Where a signal cable enters its plug, the gap between cable and gland nut has to be closed against water.

- Cable: round PVC sheath, 5.5 mm across. It may be flexed beside the plug.
- Nut: inside it is a cone that narrows from 7.4 to 6.9 mm over 2.1 mm and then opens to the outside. It is screwed on toward the plug.
- A brass flange on the cable, 8.1 mm across, closes the wide end of the cone. It takes all pull on the cable, so this part only seals.
- The part is threaded over the cable's cut end before the nut is tightened.
- Oil mist, water jets, up to 60 °C. The motor maker needs 60,000 a year.

The room is a tapered ring, 0.95 mm thick at the flange and 0.70 mm at the outer end. The bush fills it with rubber that is too thick for it, so that it presses on sheath and nut alike.

Its bore is 5.2 mm, 0.3 mm under the sheath, and its cone runs from 7.48 to 6.98 mm. The free wall is then 1.14 and 0.89 mm, which the nut squeezes by 17% at the wide end and 21% at the narrow one. The taper tightens the seal as the nut goes home, and it also keeps the bush from being pushed out through the nut.

A straight nose stands 0.8 mm out of the nut, so the cable bends against rubber and not against the nut's edge. The whole bush is 2.9 mm long.

Nitrile rubber resists the oil and stretches over the cable. It is compression-moulded and parted at one end face, which keeps the flash off the sealing surfaces.

CAD program (OpenSCAD, mm):

```openscad
// Encoder cable bush.

$fn = 96;

signal_cable_d = 5.5;
cap_top = 2.6;
ferrule_flange_t = 0.5;
signal_bush = [7.4, 6.9];  // the cone's two ends
bush_nose = 0.8;           // how far it shows

wide = signal_bush[0] / 2 + 0.04;
narrow = signal_bush[1] / 2 + 0.04;
foot = ferrule_flange_t;
bore = signal_cable_d / 2 - 0.15;
top = cap_top + bush_nose;

// A half section through the axis, from [radius, z] corners.
rotate_extrude()
    polygon([
        [bore, foot],
        [wide, foot],
        [narrow, cap_top],
        [narrow, top],
        [bore, top]
    ]);
```
